At the lower tip of a press's ball screw, a plastic guide ring must be kept from slipping off. This piece holds it there, inside a moving ram.

1. Screw tip: 20 mm diameter, with an M6 thread 16 mm deep in its centre. It ends level with the ring.
2. Ring: 49.6 mm across, bore 20.1 mm. It has four 5 mm air holes on a 38 mm circle, which must stay open.
3. Below there are at least 30 mm of free height.
4. The ring's sliding drag pulls with less than 50 N, in both directions, at every stroke.
5. Nothing may catch the grease or come loose in the ram.

The yearly need is 120.

The air holes begin 16.5 mm from the axis, and the ring's bore ends at 10 mm. An outside diameter of 30 mm covers the ring by almost 5 mm all round and stays 1.5 mm clear of the holes.

The washer is 5 mm thick, so that a countersunk M6 head can lie level with its face. The countersink is 13.5 mm wide and 3.45 mm deep, which leaves a 1.55 mm land round the 6.6 mm hole. With 50 N on it, strength is no question. The screw goes in with thread-locking compound, so that it doesn't work loose as the ball screw turns to and fro.

It is turned from C45 bar: drilled and countersunk, parted off and faced on the other side. Both outer edges have a 0.5 mm chamfer, and the edges of the hole and the countersink are deburred, so no burr can drop into the ram.

The model, in build123d:

```python
"""Shaft washer, drawn upside down: z = 0 lies against the screw's tip and the ring, and the countersunk face at the top faces down in the press."""

from build123d import *

CLEAR = {3: 3.4, 4: 4.5, 5: 5.5, 6: 6.6, 8: 9, 10: 11, 12: 13.5, 20: 22}
LEAD_IN = 0.5
M6_COUNTERSINK = 13.5
WASHER_D = 30
WASHER_T = 5


def broken(profile):
    """A half section of (diameter, z) corners; a third number is the chamfer at that corner."""
    points = []
    for before, corner, after in zip(profile[-1:] + profile, profile, profile[1:] + profile[:1]):
        here = Vector(corner[0] / 2, corner[1])
        ends = [here + (Vector(p[0] / 2, p[1]) - here).normalized() * corner[2] for p in (before, after)] if corner[2:] else [here]
        points += [(p.X, p.Y) for p in ends]
    return points


def turned(profile, mode=Mode.ADD):
    with BuildSketch(Plane.XZ) as half:
        Polygon(*broken(profile), align=None)
    revolve(half.sketch, Axis.Z, mode=mode)


SHAFT_WASHER = [(CLEAR[6], 0), (WASHER_D, 0, LEAD_IN), (WASHER_D, WASHER_T, LEAD_IN), (M6_COUNTERSINK, WASHER_T), (CLEAR[6], WASHER_T - (M6_COUNTERSINK - CLEAR[6]) / 2)]

with BuildPart() as washer:
    turned(SHAFT_WASHER)

result = washer.part
```
